Two beams of a children's building kit lie face to face and must be joined through their holes, by hand and many times over.

- Datum: the plane midway between the beams. Each beam starts 0.1 mm from it and is 7.8 mm thick.
- Each hole is 4.9 mm at its waist, with 6.1 mm counterbores at both faces. The counterbore floors lie 0.9 and 7.1 mm from the datum. Some holes narrow to 4.82 mm.
- Another beam may lie 0.2 mm beyond the far face, so nothing may stand out there.
- A child pushes it in with at most 20 N; it stays put up to a pull of at least 20 N, and still comes out by hand.
- The joint turns stiffly, not loosely.
- Indoor use. 1,680,000 a year, 84 in each kit.

The joint has to spring, slide on ABS and survive many cycles, so the pin is moulded in acetal. It is 15.8 mm long and ends flush with the far faces.

A collar 5.9 mm across and 1.4 mm thick sits in the two facing counterbores and sets the depth. Each 4.8 mm end is hollow and slit 1.2 mm wide, from 1.6 mm off the middle. Its two halves carry lips 5.3 mm across, which open out behind the counterbore floor at 7.1 mm.

In a 4.82 mm hole each half bends in by 0.24 mm over 5.75 mm. That is 1.5 x 1.8 x 0.24 / 5.75² = 2% strain, which acetal takes. The lips have a 35 degree ramp for going in and 45 degrees for coming out. I estimate 15 N and 25 N, to be tested.

Ribs 5.0 mm across make the joint turn stiffly. Two slides core the bores.

CAD program (FreeCAD, mm):

```python
"""Pin."""

import FreeCAD as App
import Part
from FreeCAD import Vector

M = 8
THICK = 7.8
FACE = THICK / 2
PIN, PIN_BORE, COLLAR, LIP = 4.8, 3, 5.9, 5.3
SLIT, SLIT_ROOT = 1.2, 1.6  # the slit that lets a pin's end spring, and how near it comes to the middle of the collar
RIBS = 5  # over the friction ribs, which stand on the pin's springy halves


def turned(*profile):
    """A solid of revolution about Z, from (radius, z) corners."""
    points = [Vector(r, 0, z) for r, z in profile]
    face = Part.Face(Part.makePolygon(points + points[:1]))
    return face.revolve(Vector(0, 0, 0), Vector(0, 0, 1), 360)


def pin_end(at):
    """Outline of a pin's end in the layer which starts at z = at."""
    return [(PIN / 2, at + 7.2), (2.1, at + 7.9), (PIN_BORE / 2, at + 7.9)]


def pin_catch(at, ribs=RIBS, wide=1.4):
    """A lip and a friction rib on each springy half of that end; they look along X.

    A lip is the shank's own round set outward, so it fades toward the slit and passes the hole once its half has sprung in.
    It has a ramp of 35 degrees to go in and one of 45 to come out: about 15 N and 25 N by hand."""
    stand = (LIP - PIN) / 2
    foot = PIN / 2 - stand - 0.1
    catch = turned((2, at + 4.2), (2.3, at + 4.2), (ribs / 2, at + 5), (ribs / 2, at + 7.3), (2, at + 7.3))
    catch = catch.common(Part.makeBox(M, wide, 5 * M, Vector(-M / 2, -wide / 2, -5 * M / 2)))
    lip = turned((0, 7), (foot, 7), (PIN / 2, 7.35), (PIN / 2, 7.4), (foot, 7.9), (0, 7.9))
    catch = catch.multiFuse([lip.translated(Vector(x, 0, at)) for x in (-stand, stand)])
    catch = catch.cut(Part.makeCylinder(PIN_BORE / 2 + 0.2, 5 * M, Vector(0, 0, -5 * M / 2)))
    return catch.removeSplitter()


def make_pin(long=False, ribs=RIBS, wide=1.4, spacer=0):
    """The middle of the collar lies on z = 0, midway between the beams. The settings are for other pins of the kit; this one keeps the defaults."""
    collar, far = [(PIN / 2, -0.7), (COLLAR / 2, -0.7), (COLLAR / 2, spacer + 0.7), (PIN / 2, spacer + 0.7)], M * long + spacer
    pin = turned(*[(r, -z) for r, z in pin_end(0)[::-1]], *collar, *pin_end(far), (PIN_BORE / 2 - 0.1, FACE * long))
    pin = pin.fuse(pin_catch(far, ribs, wide))
    pin = pin.fuse(pin_catch(0, ribs, wide).rotated(Vector(0, 0, 0), Vector(1, 0, 0), 180)).removeSplitter()
    for z in (-SLIT_ROOT - M, SLIT_ROOT + far):
        pin = pin.cut(Part.makeBox(SLIT, M, M, Vector(-SLIT / 2, -M / 2, z)))
    return pin.removeSplitter()


result = make_pin()
Part.show(result)
```
